- Lead screw that flexes the thumb of a prosthetic hand. A small gear motor turns it at about 1,000 rpm with up to 73 mN m.
- Datum: the gearhead's face; distances run away from the motor.
- Motor shaft: 2 mm with two flats 1.5 mm apart, 2.4 mm long. It may carry torque only.
- Thrust ball bearing, 4 x 9 x 4 mm, from 0 to 4 mm: takes 230 N toward the motor.
- Flanged bush, 4 mm bore, from 5.9 to 8.9 mm: takes up to 700 N the other way, when 100 N push the back of the thumb's tip.
- Bronze nut, M4 x 0.7, with its links' pivot travelling from 16.2 to 30 mm. The nut reaches 4.7 mm behind that pivot and 2.3 mm ahead.
- The thumb must hold its place with the motor off.
- Greased, under a rubber gaiter. 300 a year.

The thrust comes mostly toward the motor, so a collar, 8 mm across and 1.8 mm thick, stands on the ball bearing at 4 mm. Its front face has 0.1 mm of play to the bush's flange, which takes the push the other way. Behind and ahead of it the screw is 3.98 mm, to run in bearing and bush.

The tail has a broached socket of 1.55 x 2.05 mm, 2.3 mm deep. It has 0.05 mm of play on the shaft's flats and starts 0.3 mm off the gearhead, so the shaft sees torque and no thrust.

The M4 x 0.7 thread has a lead angle of 3.6 degrees and so locks itself at a friction of 0.1. It runs from 10.5 to 30.5 mm, which leaves the closed nut at least 4.7 mm of full thread. A 3 mm neck gives the threading tool its run-out: 700 N of pull make 99 MPa there. Stainless 303 turns well and is ample at that stress.

The part in build123d (millimetres):

```python
"""Thumb screw. It pushes, so its bearing lies behind the collar.

z runs away from the motor; z = 0 lies 9.5 mm ahead of the gearhead's face.
"""

from build123d import *

SCREW_D = 4
THUMB_THRUST = (4, 9, 4)
THUMB_COLLAR_D = 8
COLLAR_L = 1.8
JOURNAL_PLAY = 0.02
NECK_D, NECK_Z = 3, (-0.5, 1)
MOTOR_FACE = -9.5
SHAFT_D = 2
SHAFT_FLATS = 1.5
SHAFT_PLAY = 0.05
SHAFT_SOCKET_R = 0.3
SCREW_BACK, SHAFT_SOCKET_L = MOTOR_FACE + 0.3, 2.3
THUMB_SCREW_L = 21


def outline(points):
    """A polygon; a third number rounds that corner."""
    face = Face(Wire.make_polygon([p[:2] for p in points]))
    for p in points:
        if len(p) > 2:
            face = face.fillet_2d(p[2], [face.vertices().sort_by_distance((*p[:2], 0))[0]])
    return face if face.normal_at().Z > 0 else -face


def turned(points):
    """A half section (radius, z), revolved."""
    return Solid.revolve(Plane.XZ * outline(points), 360, Axis.Z)


def drill(at, way, d, depth, sink=0.0, point=False):
    """A hole in the part being built, with a 90 degree countersink or lead-in, and the drill's point if it is blind."""
    mouth = [(0, -1), (sink / 2, -1), (sink / 2, 0), (d / 2, (sink - d) / 2)] if sink else [(0, 0), (d / 2, 0)]
    add(Plane(at, z_dir=way) * turned([*mouth, (d / 2, depth), (0, depth + 0.3 * d * point)]), mode=Mode.SUBTRACT)


THUMB_COLLAR = MOTOR_FACE + THUMB_THRUST[2] + COLLAR_L
THUMB_SCREW = (THUMB_SCREW_L, SCREW_D, THUMB_COLLAR_D, THUMB_COLLAR)
SHAFT_SOCKET = (SHAFT_FLATS + SHAFT_PLAY, SHAFT_D + SHAFT_PLAY, SHAFT_SOCKET_R)


def drive_screw(tip, journal_d, collar_d, collar):
    """Thread, neck, journal, collar and tail; tip and collar are the z of their front faces."""
    r, journal, tail, (neck, run_out) = SCREW_D / 2, (journal_d - JOURNAL_PLAY) / 2, (SCREW_D - JOURNAL_PLAY) / 2, NECK_Z
    with BuildPart() as screw:
        add(turned([(0, tip), (r - 0.5, tip), (r, tip - 0.5), (r, run_out), (NECK_D / 2, run_out), (NECK_D / 2, neck), (journal, neck), (journal, collar),
                    (collar_d / 2, collar), (collar_d / 2, collar - COLLAR_L), (tail, collar - COLLAR_L), (tail, SCREW_BACK + 0.3), (tail - 0.3, SCREW_BACK), (0, SCREW_BACK)]))
        drill((0, 0, SCREW_BACK), (0, 0, 1), SHAFT_FLATS, SHAFT_SOCKET_L + 0.5, point=True)
        with BuildSketch(Plane.XY.offset(SCREW_BACK)):
            RectangleRounded(*SHAFT_SOCKET)
        extrude(amount=SHAFT_SOCKET_L, mode=Mode.SUBTRACT)
    return screw.part


result = drive_screw(*THUMB_SCREW)
```
